Shaft for a 3 kW motor with a gear pinion on its front end and a fan on its rear end. Distances are from the motor's flange face, positive to the rear.

- Pinion: −66 to −40, root diameter 29.8 mm, key and circlip. A 1 mm flinger lies behind it.
- Front bearing: 30 mm bore, −21 to −5; it locates the shaft both ways.
- Front seal for 30 mm, −33 to −26.
- Rotor core: 35 mm bore, 76 to 196, fitted from the rear.
- Rear bearing: 25 mm bore, 240 to 255, free to float. Seal for 25 mm, 258 to 265.
- Fan: 22 mm bore, 272 to 300, key 6 x 6 x 25 mm, circlip.
- 1,420 rpm either way; 20.2 N m, peaks of 40 N m. At peaks the pinion pushes with 2.6 kN across and 0.9 kN along.
- Quantity: 3,000 a year.

Bearings, rotor core, pinion and fan go on from the two ends, so the shaft is thickest in the middle, 38 mm, and steps down both ways. The 38 mm part is also the stop for the front bearing and the rotor core.

The pinion sets the front end. On a 16 mm stub, with a keyway 2.3 mm deep in its bore, it keeps 4.3 mm of rim under its teeth. A 22 mm stub with its 2.8 mm keyway would leave 0.8 mm. Counting only the 13 mm left at the keyseat, 40 N m gives 16 x 40,000 / (π x 13³) = 93 MPa. The pinion's push also bends the stub. At the stub's shoulder, 14 mm from the pinion's middle, that is at most 2.6 x 14 + 0.9 x 16.8 = 52 N m, or 32 x 52,000 / (π x 16³) = 129 MPa. At 20.2 N m it is half as much, 65 MPa, and even tripled by the sharp corner it stays below the 250 MPa or so that C45 stands in lasting rotation. C45 bears both without hardening.

The rotor seat is 35.06 mm, so the core is shrunk on and needs no key. A circlip groove in front of the front bearing completes its hold in both directions. The seal tracks are 0.1 mm under the nominal bearing size, so that the bearings pass without scoring them.

The shaft is turned from bar, and its seats and seal tracks are ground. The tracks are plunge-ground, because the spiral that turning leaves would carry oil past the lip in one direction of rotation.

The model, in CadQuery:

```python
"""Motor shaft."""

import cadquery as cq

MOTOR_PINION = dict(teeth=21, module=1.5, helix=20, shift=0, width=26)
FRONT_BEARING = (30, 62, 16)
REAR_BEARING = (25, 52, 15)
CLIPS = {16: (15.2, 1, 1.1, 2.2, 3.7), 22: (21, 1.2, 1.3, 2.8, 4.2), 30: (28.6, 1.5, 1.6, 3.5, 5),  # DIN 471: groove, ring, slot, back, lug
         50: (53, 2, 2.15, 4.6, 6.5), 62: (65, 2, 2.15, 5.5, 7.3), 110: (114, 4, 4.15, 9, 10.4)}  # DIN 472
KEYS = {16: (5, 5, 20, 3, 2.3), 22: (6, 6, 25, 3.5, 2.8), 28: (8, 7, 18, 4, 3.3), 30: (8, 7, 32, 4, 3.3), 50: (14, 9, None, 5.5, 3.8),
        75: (20, 12, 50, 7.5, 4.9)}  # DIN 6885: width, height, length, depth in the shaft, depth in the hub
SHIM = 1  # thickness of the flinger between the pinion and the stub's shoulder
TRACK = 0.05
K6 = 0.005
FAN_TIGHT = 0.05
FRAME_END = 240
ROTOR_BORE = 35
CORE_START = 76
CORE_L = 120
STUB, STUB_END, PINION_AT, FRONT_BEARING_AT, FAN_SEAT, FAN_AT, FAN_HUB, SHAFT_END = 16, -70, -66, -21, 22, 272, 28, 305
STUB_SHOULDER = PINION_AT + MOTOR_PINION["width"] + SHIM
WAVE_HIGH = 2.4


def turned(profile):
    """A body of revolution about z from (radius, height) corners."""
    return cq.Workplane("XZ").polyline(profile).close().revolve(360, (0, 0, 0), (0, 1, 0))


def radial(r, height):
    """A place on a shaft or shell: z points outward, x along the axis."""
    return cq.Plane(origin=(r, 0, height), xDir=(0, 0, 1), normal=(1, 0, 0))


def key_place(d, middle):
    return radial(d / 2 - KEYS[d][3], middle)


def keyseat(d, middle):
    width, height, length = KEYS[d][:3]
    return cq.Workplane(key_place(d, middle)).slot2D(length, width).extrude(height)


def groove(d, start):
    """A circlip groove's corners, for a shaft's or a bore's profile."""
    floor, _, slot = CLIPS[d][:3]
    return [(floor / 2, start), (floor / 2, start + slot)]


PINION_KEY_AT, FAN_KEY_AT = PINION_AT + MOTOR_PINION["width"] / 2, FAN_AT + FAN_HUB / 2


def motor_shaft_profile():
    stub, front, rear, fan, seat = STUB / 2 + 2 * K6, FRONT_BEARING[0] / 2 + K6, REAR_BEARING[0] / 2 + K6, FAN_SEAT / 2 + FAN_TIGHT, ROTOR_BORE / 2 + 0.03
    shoulder, core_end = FRONT_BEARING_AT + FRONT_BEARING[2], CORE_START + CORE_L
    front_track, rear_track, steps = FRONT_BEARING[0] / 2 - TRACK, REAR_BEARING[0] / 2 - TRACK, (FRONT_BEARING_AT - 4, REAR_FLOOR - 1)
    return [(stub - 0.5, STUB_END), (stub, STUB_END + 0.5), (stub, STUB_SHOULDER), (front_track - 1.5, STUB_SHOULDER), (front_track, STUB_SHOULDER + 3),
            (front_track, steps[0]), (front, steps[0]), (front, shoulder),
            (19, shoulder), (19, CORE_START), (seat, CORE_START), (seat, core_end), (15.5, core_end + 5), (15.5, FRAME_END), (rear, FRAME_END),
            (rear, steps[1]), (rear_track, steps[1]), (rear_track, FAN_AT - 2), (rear_track - 0.5, FAN_AT), (fan, FAN_AT), (fan, SHAFT_END - 1), (fan - 1, SHAFT_END)]


SHAFT_GROOVES = ((STUB, PINION_AT - CLIPS[STUB][2]), (FRONT_BEARING[0], FRONT_BEARING_AT - CLIPS[FRONT_BEARING[0]][2]), (FAN_SEAT, FAN_AT + FAN_HUB))
REAR_FLOOR = FRAME_END + REAR_BEARING[2] + WAVE_HIGH

shaft = turned([(0, STUB_END), *motor_shaft_profile(), (0, SHAFT_END)])
for d, start in SHAFT_GROOVES:
    shaft = shaft.cut(turned([(d, start), *groove(d, start), (d, start + CLIPS[d][2])]))
shaft = shaft.cut(keyseat(STUB, PINION_KEY_AT)).cut(keyseat(FAN_SEAT, FAN_KEY_AT))

result = shaft
```
